A toy robot's driven wheels are pushed on by hand and pulled off again. Design the short axle between the drive and a wheel.

Datum is the drive's outer face. Inward, a glass-filled nylon socket has a cross-shaped hole 5.5 mm deep, 4.8 mm across with arms 1.8 mm wide. It is straight for 2.9 mm and then narrows slightly. Outward, the ABS wheel has the same cross from 0.3 mm. It is true to size up to 3.2 mm, widens slightly to 11.5 mm, and goes on as a round 5.5 mm bore to 14.5 mm.

The drive stalls at 0.14 Nm. The wheel's middle is 10 mm out and carries up to 1.5 N. The wheel should come off before the axle does. We use 20,000 a year.

Torque decides the section and hands decide the fit. The cross fills the holes that are given, with arms 1.8 mm wide. Its torsion constant is about (4.8 + 3.0) x 1.8³ / 3 = 15 mm⁴, so a stall of 144 Nmm gives some 17 MPa of shear. Acetal bears that, and it slides well enough to be pushed in and out for years. The wheel's 1.5 N, 10 mm out, adds little.

Across the ends of its arms the axle measures 4.82 mm, 0.02 mm over the hole. Where the holes are true to size, only these ends grip, so a child can part the joint. In the wheel they grip fully over less than 3 mm, and the widening hole frees them within 1 mm more. In the drive they grip over nearly the whole depth, and the narrowing hole pinches the arms' sides too, so the wheel should come off first.

The axle is 16.9 mm long. It fills the socket and ends 0.1 mm before the wheel's round bore, where it would drive nothing. Both ends are coned to find the holes. It is moulded lying down.

CAD program (CadQuery, mm):

```python
"""Cross axle."""

import cadquery as cq

CROSS, CROSS_ARM, TIGHT = 4.8, 1.8, 0.02  # a peg is tight over the ends of its arms only
AXLE_SOCKET = 5.5
HUB_GRIP = 11.5

start, end = -AXLE_SOCKET, HUB_GRIP - 0.1


def arm(width, height):
    return cq.Workplane("XY", origin=(start, 0, 0)).box(
        end - start, width, height, centered=(False, True, True)
    )


envelope = (
    cq.Workplane("XY")
    .polyline([(start, 0), (start, 2), (start + 1, 3), (end - 1, 3), (end, 2), (end, 0)])
    .close()
    .revolve(360, (0, 0, 0), (1, 0, 0))
)

axle = (
    arm(CROSS + TIGHT, CROSS_ARM)
    .union(arm(CROSS_ARM, CROSS + TIGHT))
    .intersect(envelope)
)

result = axle
```
